Inside a cast-resin plug sits a live metal part that screws the plug onto a stud. That is the part to design. Take its seat, the face that stops on a 24 mm hexagon nut, as zero.

The stud is M16 and stands 17.4 mm past the seat, with a 1.5 mm chamfer. Tightening and loosening put 40 N m through the resin into this part, and the squeezed rubber round the plug also pushes it backwards.

The resin's outside is 47.8 mm across at the seat and 51.5 at 33 mm. A second metal part, at earth potential, begins at 44.4 mm. Keep at least 8 mm of resin towards both. A live screen surrounds the plug up to 7.4 mm from the seat; beyond it the part sees the full field, with impulses of 200 kV. 20,000 a year.

The resin must hold this part against turning and against pull, yet in the field it may have no sharp edges. So it has two zones.

The first 9 mm are knurled, 26 mm across, and take the torque: 40,000 / (2π × 13² × 9) = 4.2 MPa of shear in the resin. The knurl ends within 2 mm of the surrounding screen's edge, where the field is still weak. Behind it a smooth bulb, 28 mm across, keys the part lengthways and ends in a dome of 8 mm radius.

It is 33 mm long, which leaves 11.4 mm of resin to the earthed part and over 10 to the outside.

The M16 thread is 25 mm deep, so the stud's 17.4 mm never reach its end and the seat always meets the nut first. The drill stops 2.5 mm short of the dome, which keeps resin out of the thread.

Free-cutting C360 brass suits turning, knurling and tapping from bar.

CAD program (OpenSCAD, mm):

```openscad
// Plug insert.

$fn = 96;
eps = 0.01;

THREAD = 16;
// the knurl is drawn plain; it ends where the surrounding live screen still shades it
KNURL_L = 9;
RAMP_L = 2;
INSERT_KNURL_R = 13;
INSERT_R = 14;
INSERT_L = 33;
INSERT_DOME = 8;
TAP_DRILL = 14;
TAP_DEPTH = 25;
TAP_MOUTH = 0.5;
DRILL_DEPTH = 28;
DRILL_POINT = 2.5;

// What is cast into the plug: a knurled shank that takes the torque, and a round bulb that the resin holds both ways.
module anchor(knurl, bulb, length, dome) {
    steps = $fn / 4;
    rotate_extrude()
        polygon(concat(
            [[0, 0], [knurl, 0], [knurl, KNURL_L], [bulb, KNURL_L + RAMP_L]],
            [for (i = [0 : steps])
                let (a = 90 * i / steps)
                [bulb - dome + dome * cos(a), length - dome + dome * sin(a)]],
            [[0, length]]
        ));
}

module insert_form() {
    anchor(INSERT_KNURL_R, INSERT_R, INSERT_L, INSERT_DOME);
}

module tapped_hole() {
    rotate_extrude()
        polygon([
            [0, -eps],
            [THREAD / 2 + TAP_MOUTH, -eps],
            [THREAD / 2 + TAP_MOUTH, 0],
            [THREAD / 2, TAP_MOUTH],
            [THREAD / 2, TAP_DEPTH],
            [TAP_DRILL / 2, TAP_DEPTH],
            [TAP_DRILL / 2, DRILL_DEPTH],
            [0, DRILL_DEPTH + DRILL_POINT]
        ]);
}

difference() {
    insert_form();
    tapped_hole();
}
```
